A hose leaves its reel between two long rollers. This part is the fixed axle of one roller, and it also holds the guide's two side plates apart.

- The plates' inner faces are 320 mm apart. Each is 2 mm thick, with a 9 mm hole on the axle's line for an M8 x 16 screw from outside.
- Four loose plastic sleeves, 25 mm outside, turn on the axle. Their bore follows the axle, but their wall must stay at least 4 mm.
- The hose can press on one sleeve with 150 N, anywhere along the span.
- Water and grit reach it daily.
- Needed: 4,000 a year.

I take 16 mm bar in 303, which resists water and cuts freely. With 0.4 mm of play, the sleeves keep a 4.3 mm wall.

Loaded in the middle, the axle sees 150 x 320/4 = 12,000 N mm. Its section modulus is 402 mm³, so the stress is 30 MPa and the sag under 0.2 mm. Strength would allow a thinner bar, but the end threads would not: a 12 mm bar leaves only 2 mm of wall round an M8 thread, and 16 mm leaves 4 mm.

The rod is 320 mm long with square ends, so the screws pull the plates against it and it sets their distance. Each end is drilled 22 mm deep and tapped for 17 mm. A 16 mm screw through a 2 mm plate reaches 14 mm in, so it clamps before it bottoms. Chamfers of 0.5 mm let the sleeves slide on. All of it is lathe work, then passivating.

The model, in CadQuery:

```python
"""Long rod."""

import cadquery as cq

M8 = 8
M8_DRILL = 6.8
UPRIGHT_AT = 177
JOGGLE = 15
BRACKET_AT = UPRIGHT_AT - JOGGLE
BRACKET_T = 2
ROD_D, ROD_TAP_DEPTH, ROD_DRILL_DEPTH = 16, 17, 22
LONG_ROD_L = 2 * (BRACKET_AT - BRACKET_T)
length = LONG_ROD_L

result = (
    cq.Workplane("XY")
    .circle(ROD_D / 2)
    .extrude(length / 2)
    .edges(">Z")
    .chamfer(0.5)
    .faces(">Z")
    .workplane()
    .cboreHole(M8_DRILL, M8, ROD_TAP_DEPTH, ROD_DRILL_DEPTH)
    .mirror("XY", union=True)
)
```
